The smallest cup on our vacuum gripper picks single light parts, 2.2 N each at 0.6 bar. You are designing its body, which links a sponge ring to a fitting and must yield by at least 4 mm under 5 N, and tilt by 10°.

With the underside as zero, the ring lies against it: flat, 15.5 mm outside, 6 mm hole, airtight joint. The fitting comes down the axis into the top. It has a 9.5 mm hexagon as a stop, a stem 6.7 mm in diameter and 3.5 mm long, and a head 9 mm in diameter and 2 mm thick, chamfered to 6.5 mm at its tip.

Keep inside 18 mm diameter and 19 mm height. Design for twice the rated load, for work at 80 °C and for fitting by hand. The air way must not pinch shut under vacuum. Quantity: 50,000 a year.

Four millimetres of give is a lot for so small a cup, so it has two and a half folds at 3.3 mm pitch. They are 12.8 mm across, inside a 16 mm lip that reaches just past the ring's rim.

The 0.8 mm wall is thick for this size, to keep the folds from snapping flat and pinching the air way. It still asks only an estimated 4 N for 5 mm. The price is that the full push squeezes the sponge hard near the waist, which samples must show to be harmless.

The underside is flat outside 8.6 mm diameter, for a glue band 3.45 mm wide. A wide cone leads the fitting into a 6 mm bore, which the stem stretches by 12%. An 8.6 mm groove holds the head, with 1.7 mm of neck round it.

Transfer moulding in 50 Shore A silicone, round a core and between two splits, forms all of it in one shot.

The model, in CadQuery:

```python
"""Body E."""

import math
import cadquery as cq


class Lip:
    """Heights on a body run up from the lip's glue face, which backs the sponge from its rim in to the waist."""
    d = 16
    brim_w = 2  # the flatter outer part of the upper side
    brim_z = 0.9  # thickness where that ends
    glue_d = 8.6  # the inner edge of the glue face; four fifths of the sponge's back are glued


class Bellows:  # 2.5 folds, narrower than the lip
    wall = 0.8
    waist_d = 8.6
    waist_h = 0.6
    waist_z = 2.2  # the lowest; the others lie half a pitch above a fold
    folds = 2
    fold_d = 12.8
    fold_z = 4  # the lowest
    pitch = 3.3
    rim_h = 0.9
    rim_r = 0.5
    crease_r = 0.5  # inside the rim


class Neck:
    d = 12
    foot_z = 10.3
    foot_r = 1
    top_z = 17
    top_r = 1.3
    mouth_d = 7.5
    roof_z = 8.2  # where the bore opens into the chamber


class Seat:
    """The bore that snaps over a fitting. Depths run down from the top of the neck, which stops on the fitting's hexagon."""
    bore_d = 6  # stretched over the fitting's stem, which is the seal
    lead_h = 0.4
    throat = 3.5  # the stem's length: the head catches behind a square step at this depth
    catch_d = 8.6
    catch_h = 2  # a groove for a flange head


LIP_EDGE = 0.5
BRIM_R = 2
FUNNEL_R = 1  # from the glue face a funnel leads up into the lowest waist
WAIST_BLEND = 0.55  # radius, as a share of the waist's height
SEAM_W, SEAM_H = 0.3, 0.05
ROOF_R, SEAT_R = 0.5, 0.5  # stretched silicone tears at sharper corners


def half_section(corners):
    """A half section through the axis, from corners (radius, height, blend radius)."""
    section = cq.Workplane("XZ").moveTo(*corners[0][:2])
    for before, corner, after in zip(corners, corners[1:], corners[2:] + corners[:1]):
        point, blend = cq.Vector(*corner[:2]), corner[2]
        if not blend:
            section = section.lineTo(point.x, point.y)
            continue
        back = (cq.Vector(*before[:2]) - point).normalized()
        ahead = (cq.Vector(*after[:2]) - point).normalized()
        half_angle = back.getAngle(ahead) / 2
        reach = blend / math.tan(half_angle)
        start, end = point + back * reach, point + ahead * reach
        middle = point + (back + ahead).normalized() * (blend / math.sin(half_angle) - blend)
        section = section.lineTo(start.x, start.y).threePointArc((middle.x, middle.y), (end.x, end.y))
    return section.close()


def bellows_corners():
    """The outside from the brim to the foot of the neck; each pair of corners is a cone."""
    fold_zs = [Bellows.fold_z + fold * Bellows.pitch for fold in range(Bellows.folds)]
    waist_zs = [Bellows.waist_z, *(z + Bellows.pitch / 2 for z in fold_zs)]
    bands = [(z, Bellows.waist_d, Bellows.waist_h, Bellows.waist_h * WAIST_BLEND) for z in waist_zs]
    bands += [(z, Bellows.fold_d, Bellows.rim_h, Bellows.rim_r) for z in fold_zs]
    zigzag = [(d / 2, z + side * h / 2, blend) for z, d, h, blend in sorted(bands) for side in (-1, 1)]
    return [(Lip.d / 2 - Lip.brim_w, Lip.brim_z, BRIM_R), *zigzag, (Neck.d / 2, Neck.foot_z, Neck.foot_r)]


def outside_section():
    lip_r = Lip.d / 2
    return half_section([(0, 0, 0), (lip_r, 0, 0), (lip_r, LIP_EDGE, 0), *bellows_corners(),
                         (Neck.d / 2, Neck.top_z, Neck.top_r), (0, Neck.top_z, 0)])


def inner_cone(start, end, wall):
    """The inner face of a cone of the bellows, as (height of its tip, slope)."""
    slope = (end[1] - start[1]) / (end[0] - start[0])
    return start[1] - slope * start[0] + math.copysign(wall * math.hypot(1, slope), slope), slope


def chamber_section():
    """The room inside lip and folds. The lip thickens from its edge to the waist; the folds have an even wall."""
    outside = bellows_corners()
    cones = [inner_cone(start, end, Bellows.wall) for start, end in zip(outside[::2], outside[1::2])]
    waist_r, waist_blend = Bellows.waist_d / 2 - Bellows.wall, Bellows.waist_h * WAIST_BLEND + Bellows.wall
    corners = [(0, 0, 0), (Lip.glue_d / 2, 0, 0), (waist_r, Bellows.waist_z / 2, FUNNEL_R)]
    for fold in range(Bellows.folds):
        below, under, over = cones[2 * fold:2 * fold + 3]
        crease_x = (over[0] - under[0]) / (under[1] - over[1])
        corners += [(waist_r, tip + slope * waist_r, waist_blend) for tip, slope in ((below, under) if fold else (under,))]
        corners += [(crease_x, over[0] + over[1] * crease_x, Bellows.crease_r)]
    tip, slope = cones[2 * Bellows.folds]
    return half_section([*corners, ((Neck.roof_z - tip) / slope, Neck.roof_z, ROOF_R), (0, Neck.roof_z, 0)])


def seat_section():
    """Lead-in, throat and catch for the fitting. Under a groove the port is as wide as the throat."""
    bore_r, catch_r, step = Seat.bore_d / 2, Seat.catch_d / 2, Neck.top_z - Seat.throat
    return half_section([
        (0, Neck.top_z, 0), (Neck.mouth_d / 2, Neck.top_z, 0), (bore_r, Neck.top_z - Seat.lead_h, SEAT_R),
        (bore_r, step, 0), (catch_r, step, SEAT_R),
        (catch_r, step - Seat.catch_h, SEAT_R), (bore_r, step - Seat.catch_h, SEAT_R),
        (bore_r, Neck.roof_z, 0), (0, Neck.roof_z, 0)])


def seam():
    """The mould's parting line over lip, folds and neck, clear of the glue face and the top."""
    clear = (
        cq.Workplane("XY")
        .box(Lip.d, Lip.d, Neck.top_z - Neck.top_r - LIP_EDGE, centered=(False, True, False))
        .translate((Seat.bore_d / 2, 0, LIP_EDGE / 2))
    )
    half = outside_section().offset2D(SEAM_H, "arc").extrude(SEAM_W / 2, both=True).intersect(clear)
    return half.mirror("YZ", union=True)


def turned(section):
    return section.revolve(360, (0, 0, 0), (0, 1, 0))


result = (
    turned(outside_section())
    .union(seam())
    .cut(turned(chamber_section()))
    .cut(turned(seat_section()))
)
```
